We need the gripping face of a soft finger that wraps round clean, polished tubes of 60 to 90 mm and must not pinch them. Each finger carries 25 N of the tube's weight. It leaves the tube at about 45°, so its pull is 25 / sin 45° = 35 N, which drags the face toward the fingertip. Expect 42 to 56 mm of its length to touch, with the taut finger pressing it on lightly.

It bonds to a knit backing 19 mm wide, whose outer face lies 0.5 mm outside the finger's inner face. From the root, that inner face is straight for 12 mm, curves inward 74° at 39 mm radius and ends with 15 mm straight. The backing also runs 9 mm back under the rigid root block. Slots in the tube cradles limit the width to 25 mm. The face wears and is replaced with its backing; build 40 a year, plus replacements.

With so little pressure, a smooth face would rely on friction alone. This one carries about 800 wedges, each running across its width, 0.1 mm high and 0.1 mm apart. Their steep side leans 10° toward the fingertip, the way the load drags them, so they lie over and cling.

At an assumed 2 N/cm², a width of 21 mm gives 0.42 N/mm, so 18 to 24 N over the expected contact. Friction must supply the rest of the 35 N, which is 11 to 17 N, and a pull test has to prove it. The width still leaves 4 mm in the cradle slots.

Silicone is soft enough for the wedges to follow the polished tube. The skin is 1 mm thick over the wedges and runs from 3 mm under the root block to the fingertip. It is cast straight onto its backing, in the finger's curve, over a wax sheet that carries the wedges in negative. The wax is cheap to renew as it wears.

The part in FreeCAD (millimetres):

```python
"""Adhesive skin. The gripping film, cast onto the backing. Shear lays its wedges over, and they cling until the shear is gone."""

import FreeCAD as App
import Part
from FreeCAD import Vector
from math import cos, degrees, radians, sin, tan

ROOT_RUN = 12
CURL = 74
CURL_R = 39
TIP_RUN = 15
BACKING_T = 0.5
SKIN_T, SKIN_W = 1, 21
SKIN_START = -3
WEDGE_H, WEDGE_FOOT, WEDGE_PITCH = 0.1, 0.04, 0.1  # the gecko wedges, which run across the skin
WEDGE_LEAN = 10  # of their steep face, toward the fingertip: the load drags them the way they lean
CURL_L = radians(CURL) * CURL_R
FINGER_L = ROOT_RUN + CURL_L + TIP_RUN


def station(s):
    """The place s along the inner face, in the side view: x along the finger, z toward its back."""
    turn = min(max(s - ROOT_RUN, 0), CURL_L) / CURL_R
    run = max(s - ROOT_RUN - CURL_L, 0)
    bend = App.Placement(Vector(min(s, ROOT_RUN) + CURL_R * sin(turn), 0, CURL_R * (cos(turn) - 1)),
                         App.Rotation(Vector(0, 1, 0), degrees(turn)))
    return bend * App.Placement(Vector(run, 0, 0), App.Rotation())


def spot(s, h):
    return station(s).multVec(Vector(0, -SKIN_W / 2, h))


face = WEDGE_H - SKIN_T - BACKING_T
wedge = [(0, 0), (WEDGE_FOOT + WEDGE_H * tan(radians(WEDGE_LEAN)), WEDGE_H), (WEDGE_FOOT, 0)]
feet = [SKIN_START + k * WEDGE_PITCH for k in range(int((FINGER_L - SKIN_START) / WEDGE_PITCH))]
outline = Part.makePolygon([spot(ROOT_RUN, -BACKING_T), spot(SKIN_START, -BACKING_T),
                            *[spot(s + along, face - out) for s in feet for along, out in wedge],
                            spot(FINGER_L, face), spot(FINGER_L, -BACKING_T), spot(ROOT_RUN + CURL_L, -BACKING_T)])
back = Part.Arc(spot(ROOT_RUN + CURL_L, -BACKING_T), spot(ROOT_RUN + CURL_L / 2, -BACKING_T),
                spot(ROOT_RUN, -BACKING_T)).toShape()
skin = Part.Face(Part.Wire([outline, back])).extrude(Vector(0, SKIN_W, 0))

result = skin
Part.show(result)
```
